After a pallet has been stopped, a small vertical pin keeps the stopper's lever from swinging back. All heights are below the lever's pivot, which lies on the pin's axis. The pin slides in a bush with a 5 mm bore, from 13 to 23 mm down. It rides under a cam of 9.6 mm radius, then rises 1.2 mm into a step whose wall stands 1.9 mm from the axis. A steel sheet 1.2 mm thick, with an open slot 2.7 mm wide, moves it both up and down. With the pin on the cam, the sheet's lifting edge is 25.4 mm down and tilted 8°; in use the tilt runs from -1° to about 20°. The return force on the step is about 50 N, the lifting force 2 N. Each stopper comes with two of these pins, one fitted and one packed loose for free passage, with the lever folded down. The loose one, when fitted, rises the same 1.2 mm into a second step, whose wall stands 1.6 mm from the axis. At 400 stoppers a year, the quantity is 800.

The pin rubs on a cam and is struck by a step, so it is C45, turned from both ends, hardened and ground. The shank is 4.96 mm for the 5 mm bush.

The tip is narrower, 3 mm across and 2 mm long. That leaves 0.4 mm to the step's wall, and 0.1 mm at the step for free passage, so the pin can rise before the lever presses on it, and 2 mm covers the 1.2 mm rise. With 50 N at its end, the tip sees 50 × 2/2.65 = 38 MPa.

From the lifting seat to the tip is 15.77 mm, which fills the distance from the sheet to the cam. Below the seat, a neck 2.5 mm across and 2 mm long lies in the slot, and a foot 1.8 mm high lets the sheet pull the pin down. Both faces beside the neck are coned back to 3 mm, so the sheet can tilt without jamming.

CAD program (build123d, mm):

```python
"""Lock pin. z = 0 is the seat that the slotted sheet, the stirrup's web, lifts."""

from math import cos, radians, sqrt, tan
from build123d import *

LEAD_IN = 0.5
PLAY = 0.04  # off the shaft, in running and locating fits
BOX_H = 26
BLOCK_H = 19
TUBE_L = 91
TUBE_Z = BOX_H + BLOCK_H
FLANGE_Z = TUBE_Z + TUBE_L
HOLDER_Z = FLANGE_Z + 48.8
PIVOT_X = 23
PIVOT_H = 31
LOCK_X = 15
LOCK_H = 11
PIVOT_Z = HOLDER_Z + PIVOT_H
LOCK_Z = HOLDER_Z + LOCK_H
CAM_R = 9.6
SHEET_T = 1.2
STIRRUP_TILT = 8
WEB_Z = -5.5
WEB_SLOT = 2.7
LOCK_PIN_D = 5
LOCK_TIP_D, LOCK_TIP_L, LOCK_NECK_D, LOCK_NECK_L, LOCK_FOOT, LOCK_SEAT_D = 3, 2, 2.5, 2, 1.8, 3
ON_BASE = (Align.CENTER, Align.CENTER, Align.MIN)
LOCK_TOUCH_X = PIVOT_X - sqrt(LOCK_SEAT_D**2 - WEB_SLOT**2) / 2  # where the web lifts the lock pin
LOCK_TOUCH_Z = LOCK_Z + (WEB_Z + SHEET_T) / cos(radians(STIRRUP_TILT)) - (LOCK_TOUCH_X - LOCK_X) * tan(radians(STIRRUP_TILT))
LOCK_PIN_L = round(PIVOT_Z - CAM_R - LOCK_TOUCH_Z, 2)  # from its seat to its tip


def disc(d, z0, z1, at=((0, 0),), mode=Mode.ADD):
    with Locations(*[(x, y, z0) for x, y in at]):
        Cylinder(d / 2, z1 - z0, align=ON_BASE, mode=mode)


def rims(part, *circles, at=((0, 0),)):
    """The level round edges with these (diameter, height)."""
    return [e for e in part.edges().filter_by(GeomType.CIRCLE)
            if any(abs(2 * e.radius - d) < 1e-3 and (e.arc_center - Vector(x, y, z)).length < 1e-3 for d, z in circles for x, y in at)]


d = LOCK_PIN_D - PLAY
with BuildPart() as p:
    disc(d, 0, LOCK_PIN_L - LOCK_TIP_L)
    chamfer(rims(p, (d, LOCK_PIN_L - LOCK_TIP_L)), LEAD_IN)
    disc(LOCK_TIP_D, 0, LOCK_PIN_L)
    disc(LOCK_NECK_D, -LOCK_NECK_L, 0)
    disc(d, -LOCK_NECK_L - LOCK_FOOT, -LOCK_NECK_L)
    chamfer(rims(p, (d, 0), (d, -LOCK_NECK_L)), (d - LOCK_SEAT_D) / 2)

result = p.part
```
